Spare ports on a solvent cap have to be shut so that no vapour gets out, and opened again by hand.

The port is cut in soft PTFE. From its floor, heights upward: a 1/4-28 UNF thread (6.35 × 0.907 mm) from 1.4 mm to the mouth at 8.4 mm, and a plain 5.4 mm bore below the thread. A 3.4 mm passage runs down through the flat floor for 3.4 mm; a 45° chamfer widens its mouth to 3.6 mm. Under steady load the floor tends to flow into that passage.

Fingers apply up to 150 N mm, about 200 N of thrust. The next fitting's centre is 12.25 mm away, its head is 9.8 mm across, and the height limit is 33 mm. Methanol, acetonitrile and hexane vapour, and a 121 °C autoclave. Quantity: 20,000 a year.

The flat floor is the sealing face, so the plug ends in a flat nose, 5.15 mm across, 2.8 mm beyond its thread. That puts 5.6 mm of thread in the port and keeps the tip clear of the thread's end.

A 3.3 mm pilot, 1.2 mm long, fills the top of the passage, which keeps the PTFE from flowing in there. Its conical root matches the chamfer. With that, the plug bears on 11.7 mm² at about 17 MPa. This is above PTFE's free yield, but the port wall and pilot confine it; some bedding in and retightening remain.

It is injection moulded in PEEK, which bears the solvents and the autoclave. A core from the head, 2.6 mm wide near the nose, leaves walls of about 1.3 mm there, so the sealing face doesn't sink. The core stops 1.2 mm above that face. The 9.8 mm head has 36 flutes for the fingers and leaves about 2.5 mm to the next one.

The model, in CadQuery:

```python
"""Plug. 1/4-28 plug, cored from the top; its blind nose seals on the whole of the port's floor. z = 0 is the thread's tip, 2.8 mm above that floor"""

import cadquery as cq
from math import cos, radians, sin, tan

DRAFT = 0.6  # degrees; threads and short bores that fit have none
SLOPE = tan(radians(DRAFT))
UNF_D = 6.35
PORT_DEPTH, PASSAGE_D, LEAD_IN = 8.4, 3.4, 0.1  # the lead-in is the chamfer at the passage's mouth
BREAK = 0.2
HEAD_D, HEAD_H, HEAD_TOP_D, HEAD_CHAMFER = 9.8, 10.4, 8.2, 0.5
FLUTES, FLUTE_DEPTH, CREST_R, VALLEY_R = 36, 0.45, 0.3, 0.1  # depth before rounding
SHANK_L, ENGAGED, TIP_CHAMFER = 12.7, 5.6, 0.5  # six turns inside the port when tight, clear of the tap's run-out
PLUG_MOUTH, PLUG_FLARE = 5.7, 0.8
MOUTH_DEPTH, FUNNEL_H = 8, 1.5
PLUG_CORE, PLUG_FLOOR = 2.6, 1.2
PILOT_D, PILOT_L = PASSAGE_D - 0.1, 1.2  # fills the passage, so that the PTFE floor can't flow into it
TOP = SHANK_L + HEAD_H
STAND = PORT_DEPTH - ENGAGED  # from the port's floor to the thread's tip
BASE_D = 5.15


def make_screw(flare, bevel, *tip):
    """The plug's solid body: a fluted head on a 1/4-28 shank that ends in that tip."""
    knurls = []
    for level, inset in (SHANK_L + bevel, 0), (TOP, HEAD_H * SLOPE):
        point = HEAD_D / 2 - inset + (CREST_R - inset) / 2  # of a rib before it is rounded
        middle = point - FLUTE_DEPTH / 2
        corners = []
        for k in range(2 * FLUTES):
            r, angle = point - k % 2 * FLUTE_DEPTH, radians(k * 180 / FLUTES)
            corners.append((r * cos(angle), r * sin(angle)))
        knurl = (
            cq.Sketch()
            .polygon(corners + corners[:1])
            .vertices().filter(lambda v: v.Center().Length < middle).fillet(VALLEY_R + inset)
            .reset()
            .vertices().filter(lambda v: v.Center().Length > middle).fillet(CREST_R - inset)
            .reset()
        )
        knurls.append(knurl.moved(cq.Location((0, 0, level))))
    head = cq.Workplane("XY").placeSketch(*knurls).loft(ruled=True)
    chamfer = (
        cq.Workplane("XZ")
        .polyline([(HEAD_TOP_D / 2, TOP), (HEAD_D / 2, TOP - HEAD_CHAMFER), (HEAD_D / 2, TOP)])
        .close()
        .revolve(360, (0, 0, 0), (0, 1, 0))
    )
    outline = [*tip, (UNF_D / 2 - TIP_CHAMFER, 0), (UNF_D / 2, TIP_CHAMFER), (UNF_D / 2, SHANK_L),
               (HEAD_D / 2 - FLUTE_DEPTH, SHANK_L + bevel), (0, SHANK_L + 1)]
    profile = (
        cq.Sketch()
        .polygon(outline + outline[:1])
        .vertices(cq.selectors.NearestToPointSelector((UNF_D / 2, SHANK_L, 0)))
        .fillet(flare)
        .reset()
    )
    shank = cq.Workplane("XZ").placeSketch(profile).revolve(360, (0, 0, 0), (0, 1, 0))
    return head.cut(chamfer).union(shank)


def hollow(bore, start, mouth):
    """The outline of a drafted bore that rises from start and opens by a funnel into the head's mouth."""
    floor = TOP - MOUTH_DEPTH
    funnel = floor - FUNNEL_H
    return [(bore / 2, start), (bore / 2 + (funnel - start) * SLOPE, funnel), (mouth / 2 - MOUTH_DEPTH * SLOPE, floor), (mouth / 2, TOP), (0, TOP)]


floor, end, pilot, seat = PLUG_FLOOR - STAND, -STAND - PILOT_L, PILOT_D / 2, PASSAGE_D / 2 + LEAD_IN
plug = make_screw(PLUG_FLARE, 0, (0, end), (pilot - BREAK, end), (pilot, end + BREAK),
                  (pilot, pilot - seat - STAND), (seat, -STAND), (BASE_D / 2, -STAND))
core = (
    cq.Sketch()
    .polygon([(0, floor), *hollow(PLUG_CORE, floor, PLUG_MOUTH), (0, floor)])
    .vertices(cq.selectors.NearestToPointSelector((PLUG_CORE / 2, floor, 0)))
    .fillet(PLUG_CORE / 4)
    .reset()
)
plug = plug.cut(cq.Workplane("XZ").placeSketch(core).revolve(360, (0, 0, 0), (0, 1, 0)))

result = plug
```
